We need 1,000,000 cheap reels a year for static-sensitive parts in carrier tape 12 to 12.3 mm wide.

On the reel's axis, the shaft needs a 13 ±0.2 mm hole. Its three vanes, at 120°, are up to 1.5 mm wide, lie within a 20.2 mm circle and deliver 2 N m. A 20 mm clamp reaches 10 mm into either side.

Wound tape must not bend below 60 mm diameter and needs 12.4 to 13.9 mm between the sides. Its tail, 1 to 4 mm thick, is fixed by hand over 15 mm. The level of the coil, at least 15 m in layers 1.2 mm thick, should be visible.

The feeder accepts 178.5 to 180 mm diameter and 18.4 mm width. One side carries two 90 by 40 mm labels. 2 N may bend a side's edge 10 mm. Keep mass under 75 g and surface resistivity within 10⁵ ohms a square, from −25 to 50 °C.

Two side slides can form the whole tape room, so the reel is a single injection moulding in carbon-filled HIPS, with no joints and no antistatic coat to wear off.

The slides need draft, but 0.5° a side would open the room to 14.3 mm at the rim. At 0.25° its flat faces lie 12.7 to 13.5 mm apart. The drum is 60.4 mm across, leaving 0.4 mm for scatter. A rim of 180 mm, the feeder's upper limit, would have no such room: any reel that came out larger wouldn't fit. The rim is therefore 179.3 mm across, which leaves 0.7 mm above and 0.8 mm below.

Slots of 3, 4 and 5 mm, each 19 mm deep, suit different tails. Notches in the flanges let their cores reach the drum.

A collar lengthens the shaft hole from the web's 1.5 mm to 4.5 mm, which spreads the vanes' push. It sits 5.9 mm below the spokes, within the clamp's reach.

A 101 mm band takes the labels. Windows beside it show the coil from about 31 to 87% full, with ticks at tenths. Flanges mostly 1.2 to 1.5 mm thick keep the reel near 65 g.

The part in build123d (millimetres):

```python
"""Reel."""

from math import radians, sqrt, tan
from build123d import *

REEL_D = 179.3  # within 180 +0/-1.5, with room for scatter both ways
DRUM_D = 60.4  # winding face, within 60 +1/0
GAP = 12.7  # between the flanges, from drum to rim where the slides meet
SLIDE_DRAFT = 0.25  # along the travel of the polished slides; at the drum the gap stays within 13 +-0.3
FLANGE = 1.6  # where the slides meet
WALL = 1.5  # drum and web
DRAFT = 1  # in hub and windows
ROOT_ROUND = 0.2  # leaves a flat winding face for tape of 12 +0.3
RIM_ROUND = 0.3
MOUTH_ROUND, WEB_ROUND = 1.2, 0.75
ARBOR_D = 13
ARBOR_DRAFT = 0.5  # opens both ways from the middle
KEY_W, KEY_CIRCLE, KEY_CORNER = 3.5, 24.5, 0.5
KEYS, KEY_ANGLE = 3, 30
COLLAR_W, COLLAR_ROUND = 1.3, 0.3
COLLAR_H = 1.5  # each side of the web
HOLE_D, HOLE_CIRCLE = 11, 44
SLOTS = [(90, 3, 5), (210, 5, 7), (330, 4, 6)]
SLOT_DEPTH = 19
NOTCH_R = 31.5
LEAD_IN = 0.4  # flare at the winding face
LABEL_W = 101
FRAME_W, FRAME_ROUND = 2, 0.15
LABEL_DEPTH = 0.1
FRAME_H = 0.2
WINDOW_R = 80
SPOKE_TAPER = 3
SPOKE_ROOT_W, SPOKE_W = 16, 13.5  # inside and outside the label band, at its edge
LABEL_CORNER, WINDOW_CORNER, WINDOW_TIP = 3.5, 4.5, 1.5
DIMPLE_D, DIMPLE_R = 5, 85.5
DIMPLE_DEPTH = 0.4
COIL_D, TENTHS = 170, 10
TICK_W, TICK_SHORT, TICK_MARGIN = 0.4, 6.5, 0.8
TICK_DEPTH, TICK_DRAFT = 0.2, 15
REEL_R, DRUM_R, LABEL_X = REEL_D / 2, DRUM_D / 2, LABEL_W / 2
COLLAR_Z = WALL / 2 + COLLAR_H
FACE_Z = GAP / 2 + FLANGE
LABEL_Z = FACE_Z - LABEL_DEPTH
TOP_Z = FACE_Z + FRAME_H
NOTCH_Z = GAP / 2 - 2 * ROOT_ROUND


def drafted(outline, bottom, top, angle):
    """An outline raised from bottom to top; it narrows upward, or widens if the angle is negative."""
    base, solids = Plane.XY.offset(bottom), []
    for face in outline.faces():
        with BuildPart() as prism:
            extrude(base * face, amount=top - bottom, dir=(0, 0, 1))
            draft(prism.faces().filter_by(Plane.XY, reverse=True), base, angle)
        solids.append(prism.part)
    return solids


def spoke_edge(width, x):
    """Half the width of a tapered spoke at x."""
    return width / 2 - (x - LABEL_X) * tan(radians(SPOKE_TAPER))


def spoke(width, end):
    """A tapered strip along X, from the axis to end."""
    with BuildSketch() as strip:
        near, far = spoke_edge(width, 0), spoke_edge(width, end)
        Polygon((0, -near), (end, -far), (end, far), (0, near), align=None)
    return strip.sketch


def window_pair():
    """Two windows either side of a spoke, in which the edge of the coil is read."""
    with BuildSketch() as pair:
        Circle(WINDOW_R)
        split(bisect_by=Plane.YZ.offset(LABEL_X + FRAME_W))
        fillet(pair.vertices().group_by(Axis.X)[0], WINDOW_TIP)
        add(spoke(SPOKE_W, REEL_R), mode=Mode.SUBTRACT)
        fillet(pair.vertices().filter_by_position(Axis.Y, -SPOKE_W, SPOKE_W), WINDOW_CORNER)
    return pair.sketch


def frame_outline():
    """The raised spoke and the bead round its two windows."""
    with BuildSketch() as frame:
        Circle(WINDOW_R + FRAME_W)
        split(bisect_by=Plane.YZ.offset(LABEL_X))
        fillet(frame.vertices().group_by(Axis.X)[0], WINDOW_TIP + FRAME_W)
        add(spoke(SPOKE_ROOT_W, LABEL_X))
        fillet(frame.vertices().group_by(Axis.X)[1].filter_by_position(Axis.Y, -SPOKE_W, SPOKE_W), LABEL_CORNER)
        Circle(DRUM_R, mode=Mode.SUBTRACT)
    return frame.sketch


def scale_ticks():
    """Arcs that part the coil into equal lengths of tape; every second one crosses the spoke."""
    with BuildSketch() as ticks:
        for n in range(1, TENTHS):
            r = sqrt(DRUM_D**2 + n / TENTHS * (COIL_D**2 - DRUM_D**2)) / 2
            y = TICK_SHORT / 2 if n % 2 else spoke_edge(SPOKE_W if r > LABEL_X else SPOKE_ROOT_W, r) - TICK_MARGIN
            x = sqrt(r**2 - y**2)
            SlotArc(Edge.make_three_point_arc((x, -y), (r, 0), (x, y)), TICK_W)
    return ticks.sketch


def arbor_outline(margin=0):
    """Bore and keyways; with a margin, the collar round them."""
    with BuildSketch() as arbor:
        Circle(ARBOR_D / 2 + margin)
        with PolarLocations(KEY_CIRCLE / 4, KEYS, KEY_ANGLE):
            SlotOverall(KEY_CIRCLE / 2 + 2 * margin, KEY_W + 2 * margin)
        fillet(arbor.vertices().group_by(lambda v: round(Vector(v).length, 3))[0], KEY_CORNER)
    return arbor.sketch


def slot_outline(width):
    """A tape slot along X, which flares where it leaves the drum."""
    side = width / 2
    mouth = sqrt(DRUM_R**2 - (side + LEAD_IN) ** 2)
    flank = [(DRUM_R - SLOT_DEPTH, side), (mouth - LEAD_IN, side), (mouth + 2 * LEAD_IN, side + 3 * LEAD_IN)]
    with BuildSketch() as slot:
        Polygon(*[(x, -y) for x, y in flank], *flank[::-1], align=None)
    return slot.sketch


def tape_gap():
    """The upper half of the room that one slide forms: a flat wedge round the drum, opening toward +X."""
    with BuildPart() as gap:
        with BuildSketch(Plane.XZ):
            rise = REEL_D * tan(radians(SLIDE_DRAFT))
            Polygon((0, 0), (REEL_D, 0), (REEL_D, GAP / 2 + rise), (0, GAP / 2), align=None)
        extrude(amount=REEL_D, both=True)
        Hole(DRUM_R)
        fillet(gap.edges().filter_by(GeomType.ELLIPSE), ROOT_ROUND)
    return gap.part


with BuildPart() as reel:
    # Web, drum and flange, from the middle of the web up
    with BuildSketch(Plane.XZ) as section:
        foot = (DRUM_R - WALL, WALL / 2)
        mouth = (DRUM_R - WALL + (FACE_Z - WALL / 2) * tan(radians(DRAFT)), FACE_Z)
        Polygon((0, 0), (REEL_R, 0), (REEL_R, FACE_Z), mouth, foot, (0, WALL / 2), align=None)
        fillet(section.vertices().sort_by_distance((REEL_R, FACE_Z))[0], RIM_ROUND)
        fillet(section.vertices().sort_by_distance(mouth)[0], MOUTH_ROUND)
        fillet(section.vertices().sort_by_distance(foot)[0], WEB_ROUND)
    revolve(axis=Axis.Z)

    # Tape gap: along Y, where the two wedges meet, the flanges are parallel and guide every turn
    with PolarLocations(0, 2):
        add(tape_gap(), mode=Mode.SUBTRACT)
    fillet(reel.edges().filter_by(GeomType.ELLIPSE), RIM_ROUND)

    # Label band
    with BuildSketch(Plane.XY.offset(LABEL_Z)):
        Rectangle(LABEL_W, REEL_D)
    extrude(amount=LABEL_DEPTH, mode=Mode.SUBTRACT)

    # Spokes, frames, windows and scales
    with BuildSketch(Plane.XY.offset(LABEL_Z)), PolarLocations(0, 2):
        add(frame_outline())
    extrude(amount=TOP_Z - LABEL_Z)
    with PolarLocations(0, 2):
        add(drafted(window_pair(), GAP / 2, TOP_Z, -DRAFT), mode=Mode.SUBTRACT)
    fillet(reel.edges().group_by(Axis.Z)[-1], FRAME_ROUND)
    with PolarLocations(0, 2):
        add(drafted(scale_ticks(), TOP_Z - TICK_DEPTH, TOP_Z, -TICK_DRAFT), mode=Mode.SUBTRACT)

    # Collar, arbor hole and round holes
    add(drafted(arbor_outline(COLLAR_W), 0, COLLAR_Z, DRAFT))
    add(drafted(arbor_outline(), 0, COLLAR_Z, -ARBOR_DRAFT), mode=Mode.SUBTRACT)
    with BuildSketch(mode=Mode.PRIVATE) as holes, PolarLocations(HOLE_CIRCLE / 2, KEYS, KEY_ANGLE):
        Circle(HOLE_D / 2)
    add(drafted(holes.sketch, 0, COLLAR_Z, -DRAFT), mode=Mode.SUBTRACT)
    fillet(reel.faces().filter_by(Plane.XY).sort_by_distance((0, 0, COLLAR_Z))[0].edges(), COLLAR_ROUND)

    # Tape slots through web and drum, and their notches in the flange
    for angle, width, notch_width in SLOTS:
        with BuildSketch(mode=Mode.PRIVATE) as notch:
            Rectangle(NOTCH_R, notch_width, align=(Align.MIN, Align.CENTER))
        with Locations(Rot(Z=angle)):
            add(drafted(slot_outline(width), 0, NOTCH_Z, -DRAFT), mode=Mode.SUBTRACT)
            add(drafted(notch.sketch, NOTCH_Z, TOP_Z, -DRAFT), mode=Mode.SUBTRACT)

    # The lower flange and recess are like the upper ones
    mirror(about=Plane.XY)

    # Dimple in the upper rim
    centre = (0, -DIMPLE_R, LABEL_Z)
    with BuildSketch(Plane(centre, x_dir=(1, 0, 0), z_dir=(0, -1, 0))):
        Ellipse(DIMPLE_D / 2, DIMPLE_DEPTH)
        split(bisect_by=Plane.YZ)
    revolve(axis=Axis(centre, (0, 0, 1)), mode=Mode.SUBTRACT)

result = reel.part
```
